A magnet housing is made of two bent covers in 2 mm mild steel that meet at a seam. Its top and bottom are still open, and need closing against dust, fingers and loose screws that the magnets would pull in.

Measure from the pump's axis and mid-height, x outwards. The first cover is fixed: its inner faces are at y = -69 and x = 145, with a 13 mm inner corner radius. The second cover is slid on later from the other side and comes off for service; its inner faces are at y = 69 and x = 145, with the same radius. The seam is at y = 0, on the side away from the column, and is 1 mm wide. Both covers end at z = ±127.5, and the outside should be flush there, because the pump stands on its lower end. The magnet yoke reaches z = ±124.5. The column's casing ends at x = 59.

The housing is painted and stays on at 300 °C. Four pieces go into each pump, so 1,200 a year.

The end has to belong to one cover only, so that the other can still come off. I weld it to the fixed one. It is laser cut from 2 mm DC01, the same steel and thickness as the covers, and is painted with its cover after welding.

Flush with the covers' edges, the 2 mm plate leaves 1 mm to the yoke, so they do not touch when the pump is set down.

The plate is 85 × 137.5 mm. It touches the fixed cover at y = -69 and stops at y = 68.5, which leaves 0.5 mm to the second cover's inner face. On the column side it begins at x = 60, 1 mm from the casing. The two outer corners are rounded to 13 mm to follow the covers' bends, so the weld seam has an even gap, and the corner by the second cover is open by 0.7 mm at most.

The plate reaches x = 145 only along the fixed cover, where it is welded. The second cover has to slide past it, and an edge at x = 145 would leave that cover no play: the paint alone would make it bind. So the edge is set back by 0.5 mm, to x = 144.5, from the seam at y = 0 up to and round the second cover's corner.

The model, in FreeCAD:

```python
"""Cover end.

x = 0 is the edge by the column, 60 mm from the pump's axis; y = 0 is the plate's middle,
at y = -0.25 in the pump; z = 0 is the plate's lower face.
"""

import FreeCAD as App
import Part
from FreeCAD import Vector

COLUMN_W = 118
PUMP_W, HOUSING_D, HOUSING_R = 294, 142, 15
SHEET = 2
GAP = 0.5  # between bent or welded pieces
COVER_X = COLUMN_W / 2 + 2 * GAP
COVER_W = PUMP_W / 2 - COVER_X
YOKE_W = HOUSING_D - 2 * SHEET

length = COVER_W - SHEET
width = YOKE_W - GAP

plate = Part.makeBox(length, width, SHEET, Vector(0, -width / 2, 0))
# From the seam on, the edge is set back, so that the second cover slides past it
setback = Part.makeBox(GAP, width / 2, SHEET, Vector(length - GAP, GAP / 2, 0))
plate = plate.cut(setback)
corners = [
    e for e in plate.Edges
    if e.CenterOfMass.x > length / 2 and abs(e.CenterOfMass.z - SHEET / 2) < 0.01
    and abs(e.CenterOfMass.y) > width / 2 - 0.01  # not the step at the seam
]
result = plate.makeFillet(HOUSING_R - SHEET, corners)

Part.show(result)
```
